A survey receiver's post is clamped in its mast by one M6 hexagon bolt, which has to be turned by hand, in gloves. Needed: a grip for that bolt.

- The bolt lies horizontally. Its head is 10 mm across flats and 4 mm high, and the grip stays on it for good.
- When tight, the underside of the head is 4 mm from the mast's face.
- The receiver's cradle overhangs the grip, 21 mm above the bolt's axis, and the grip must turn freely below it.
- Finger and thumb give about 20 N each; the post needs at least 500 N of clamping.
- Sun, rain and paint splashes.
- 200 a year.

The overhang sets the size and the clamping force sets the leverage. A paddle of 36 × 16 mm swings within a 20 mm radius, so it passes under the cradle. Two forces of 20 N at its ends make 0.72 N m, and on an M6 thread that gives roughly 600 N.

I print it in PA12: 200 a year don't pay for a mould, and nylon stands knocks and weather.

The bolt's head is bonded into a hexagon pocket, 10.1 mm across flats and 4 mm deep, flush with the back. The flats carry the torque, so the adhesive only has to keep the grip on. At the pocket's corners 2.2 mm of wall remain. The paddle is 7 mm thick, 3 mm of it over the head, and a rib with rounded edges rises to 10 mm across its middle.

The model, in CadQuery:

```python
"""Mast knob. A paddle on the head of an M6 hexagon bolt."""

import math

import cadquery as cq

WING = (16, 36, 7)
WING_RIB = (7, 10)
LOW = (True, True, False)

rib = cq.Workplane("XY").box(WING[0], WING_RIB[0], WING_RIB[1], centered=LOW)
socket = cq.Workplane("XY").polygon(6, 10.1 / math.cos(math.pi / 6)).extrude(4)

knob = (
    cq.Workplane("XY")
    .box(*WING, centered=LOW)
    .edges("|Z")
    .fillet(1.5)
    .union(rib)
    .faces(">Z")
    .edges("|X")
    .fillet(2.5)
    .cut(socket)
)

result = knob
```
